Design the shell round the upper wheel of a wood band saw, 3,000 a year: it reaches out from the column, opens to a door 30 mm ahead of the blade's middle, and gives the tensioner a wall 77.3 mm behind it. From the axle, the column is 172 mm to one side, the roof 194 mm up, and a sill slopes from 233 mm down at the column to 193 mm at the free side; the blade sweeps a radius of 178 mm, and users watch it from the free side, 114 mm up. The wall carries 3.2 kN downward through a cam block with a 32 mm spigot, 79 mm above the axle, and four M8 screws at 40 x 58 mm; hands meet its edges, and the maker's deburring drum takes only 300 mm. The shell also holds or lets through the M10 tracking screw, the guide post's bracket on four M8 screws, the post's lock screw and 12 mm handwheel shaft, a window pane, a lamp, three cable clips, the door's latch and, in the front lip, the plunger of the door switch; the program gives their places.

The blade's pull hangs on the back wall like a load on a bracket: 3,200 N x 0.172 m = 550 N m at the column. There the wall is 427 mm high, and in 2.66 mm S235 it sees about 7 MPa in its own plane. Its lower edge follows the sill, so it is deepest where the bending is greatest.

Back, side and a 20 mm front lip are folded from one laser-cut sheet. The folds give rounded outer corners, and the lip stiffens the edge behind the door. The side stands 29 mm clear of the blade.

A 32.5 mm hole locates the cam block's spigot, and holes of 9 mm leave its M8 screws free to follow. An opening of 44 x 68 mm in the side shows the full width of the tyre, as long as the blade guard isn't wound up behind it.

The piece is too long for the drum, so the lip and the outer lower edge are broken 0.4 mm on the belt grinder. Breaking their straight runs alone would leave sharp the lip's lower end, 15 mm long and open below the door, the two bends of the lower edge and the outer rim of the side opening. Hands meet these too, so they have the same 0.4 mm break, filed by hand where the belt can't reach.

The part in CadQuery (millimetres):

```python
"""Upper housing. The lip behind the door, the lower edge over the table and the rim of the side opening are broken.
The origin is on the floor under the middle of the stand; x points to the column, y to the front and z up.
The wheel's axle is at x = -38, z = 1623, and the blade's middle at y = 128."""

from math import cos, radians, sin, sqrt
import cadquery as cq


def polar(r, angle, centre=(0, 0)):
    return centre[0] + r * cos(radians(angle)), centre[1] + r * sin(radians(angle))


DOOR_T = 1.21
WALL_T = 2.66
GIB_T = 4.76
EDGE_BREAK = 0.4  # on cut edges that a hand meets
WELD_HOLE = {5: 7, 8: 10.5}
CORNERS = [(-1, -1), (1, -1), (1, 1), (-1, 1)]
SIDE_X = -248
THROAT_X = 134
BACK_Y = 48
FRONT_Y = 158
INSIDE_X, INSIDE_Y = SIDE_X + WALL_T, BACK_Y + WALL_T
TOP_Z = 1820
SILL_Z_SIDE = 1430
SILL_Z_THROAT = 1390
LIP = 20
WALL_TOP = TOP_Z - WALL_T
WINDOW_Y, WINDOW_Z, WINDOW_W, WINDOW_H = 119, 1737, 44, 68
WINDOW_SCREWS = [(WINDOW_Y + i * 27, WINDOW_Z + j * 38) for i, j in CORNERS]
AXLE_X = -38
LOWER_Z = 704
CENTRES = 919
UPPER_Z = LOWER_Z + CENTRES
DOOR_X0 = -243
DOOR_CORNER = 16
UPPER_DOOR_Z, LOWER_DOOR_Z = (1446, 1403, 1804), (416, 416, 891)  # foot at the free edge, foot at the hinge, top
LATCH_Y = 144
LATCH_ZS = (1613, 660)
TRACK_W = -66
CAM_W = 79
CAM_SCREWS = [(i * 20, CAM_W + j * 29) for i, j in CORNERS]
POST_X = -181
BRACKET_SCREWS = [(POST_X + i * 27.5, 1504 + j * 55) for i, j in CORNERS]
POST_LOCK_Z = 1504
PINION_Z = 1518
PINION_Y = 85
CLIPS = [((101, 1785), 0), ((-219, 1785), 0), ((-234, 1658), -90)]  # cable's place, turn
CLIP_REACH = 12
LAMP_AT = (SIDE_X, 76, 1648)
LAMP_SCREWS = [(i * 16, j * 24) for i, j in CORNERS]
SENSOR_T = 12
PLUNGER_HOLE = 8
SENSOR_X = INSIDE_X + GIB_T + SENSOR_T / 2
SENSOR_RISE = sqrt((DOOR_CORNER - DOOR_T / 2) ** 2 - (DOOR_X0 + DOOR_CORNER - SENSOR_X) ** 2) - DOOR_CORNER
SENSOR_ZS = (UPPER_DOOR_Z[2] + SENSOR_RISE, LOWER_DOOR_Z[0] - SENSOR_RISE)  # under the rim of each door, at its free corner


def xz(y):
    """Sketch plane seen from the rear; it extrudes rearward."""
    return cq.Workplane("XZ", origin=(0, y, 0))


def yz(x):
    return cq.Workplane("YZ", origin=(x, 0, 0))


def upper_housing_sheet():
    lip_x = SIDE_X + LIP
    lip_y = FRONT_Y - WALL_T
    bend = 2 * WALL_T  # outside radius; the inside radius is one thickness
    sheet = (
        cq.Workplane("XY", origin=(0, 0, SILL_Z_THROAT))
        .moveTo(lip_x - EDGE_BREAK, FRONT_Y)
        .lineTo(SIDE_X + bend, FRONT_Y)
        .tangentArcPoint((SIDE_X, FRONT_Y - bend), relative=False)
        .lineTo(SIDE_X, BACK_Y + bend)
        .tangentArcPoint((SIDE_X + bend, BACK_Y), relative=False)
        .lineTo(THROAT_X, BACK_Y)
        .lineTo(THROAT_X, INSIDE_Y)
        .lineTo(INSIDE_X + WALL_T, INSIDE_Y)
        .tangentArcPoint((INSIDE_X, INSIDE_Y + WALL_T), relative=False)
        .lineTo(INSIDE_X, lip_y - WALL_T)
        .tangentArcPoint((INSIDE_X + WALL_T, lip_y), relative=False)
        .lineTo(lip_x - EDGE_BREAK, lip_y)
        .lineTo(lip_x, lip_y + EDGE_BREAK)
        .lineTo(lip_x, FRONT_Y - EDGE_BREAK)
        .close()
        .extrude(WALL_TOP - SILL_Z_THROAT)
    )
    below_sill = (
        xz(FRONT_Y)
        .polyline([
            (SIDE_X, SILL_Z_THROAT),
            (THROAT_X, SILL_Z_THROAT),
            (SIDE_X + 2 * WALL_T, SILL_Z_SIDE),
            (SIDE_X, SILL_Z_SIDE),
        ])
        .close()
        .extrude(FRONT_Y - BACK_Y)
    )
    back_holes = (
        xz(INSIDE_Y)
        .pushPoints([(AXLE_X, UPPER_Z + TRACK_W)]).circle(11 / 2)
        .pushPoints([(AXLE_X, UPPER_Z + CAM_W)]).circle(32.5 / 2)
        .pushPoints([(AXLE_X + u, UPPER_Z + w) for u, w in CAM_SCREWS] + BRACKET_SCREWS).circle(9 / 2)
        .pushPoints([(POST_X, POST_LOCK_Z)]).circle(18 / 2)
        .pushPoints([polar(CLIP_REACH, 90 + turn, place) for place, turn in CLIPS]).circle(4 / 2)
        .extrude(WALL_T)
    )
    window = (
        cq.Workplane("XY", origin=(SIDE_X, WINDOW_Y, WINDOW_Z))
        .box(WALL_T, WINDOW_W, WINDOW_H, centered=(False, True, True))
        .edges("|X")
        .fillet(2)
    )
    side_holes = (
        yz(SIDE_X)
        .pushPoints(WINDOW_SCREWS).circle(3 / 2)
        .pushPoints([(LAMP_AT[1] + a, LAMP_AT[2] + b) for a, b in LAMP_SCREWS]).circle(4 / 2)
        .pushPoints([(PINION_Y, PINION_Z)]).circle(13.5 / 2)
        .pushPoints([(LATCH_Y, LATCH_ZS[0])]).circle(WELD_HOLE[5] / 2)
        .extrude(WALL_T)
    )
    plunger_hole = xz(FRONT_Y).center(SENSOR_X, SENSOR_ZS[0]).circle(PLUNGER_HOLE / 2).extrude(WALL_T)
    return sheet.cut(below_sill).cut(back_holes).cut(window).cut(side_holes).cut(plunger_hole)


# Axes of the two bends
bend_x, rear_bend_y, front_bend_y = SIDE_X + 2 * WALL_T, BACK_Y + 2 * WALL_T, FRONT_Y - 2 * WALL_T


def side_edge(y):
    """Section of the break on the side's lower edge."""
    return (
        xz(y)
        .polyline([(SIDE_X, SILL_Z_SIDE), (SIDE_X + EDGE_BREAK, SILL_Z_SIDE), (SIDE_X, SILL_Z_SIDE + EDGE_BREAK)])
        .close()
    )


def slope_break(y, way):
    """Breaks the sloping lower edge of the face at y; way is 1 if the metal lies in front of that face, -1 if behind."""
    a, b, c = (
        cq.Vector(bend_x, y + way * inward, SILL_Z_SIDE + up)
        for inward, up in ((0, 0), (EDGE_BREAK, 0), (0, EDGE_BREAK))
    )
    section = cq.Wire.assembleEdges([cq.Edge.makeLine(a, b), cq.Edge.makeLine(b, c), cq.Edge.makeLine(c, a)])
    return cq.Solid.extrudeLinear(section, [], cq.Vector(THROAT_X - bend_x, 0, SILL_Z_THROAT - SILL_Z_SIDE))


side_break = side_edge(rear_bend_y).extrude(rear_bend_y - front_bend_y)
rear_bend_break = side_edge(rear_bend_y).revolve(90, (bend_x, 0, 0), (bend_x, 1, 0))
front_bend_break = side_edge(front_bend_y).revolve(90, (bend_x, 1, 0), (bend_x, 0, 0))
back_break = slope_break(BACK_Y, 1)
lip_front_break = slope_break(FRONT_Y, -1)
lip_rear_break = slope_break(FRONT_Y - WALL_T, 1)

window_rim = cq.selectors.BoxSelector(  # the outer one
    (SIDE_X - 1, WINDOW_Y - WINDOW_W / 2 - 1, WINDOW_Z - WINDOW_H / 2 - 1),
    (SIDE_X + 1, WINDOW_Y + WINDOW_W / 2 + 1, WINDOW_Z + WINDOW_H / 2 + 1),
)

result = (
    upper_housing_sheet()
    .edges(window_rim)
    .chamfer(EDGE_BREAK)
    .cut(side_break)
    .cut(rear_bend_break)
    .cut(front_bend_break)
    .cut(back_break)
    .cut(lip_front_break)
    .cut(lip_rear_break)
)
```
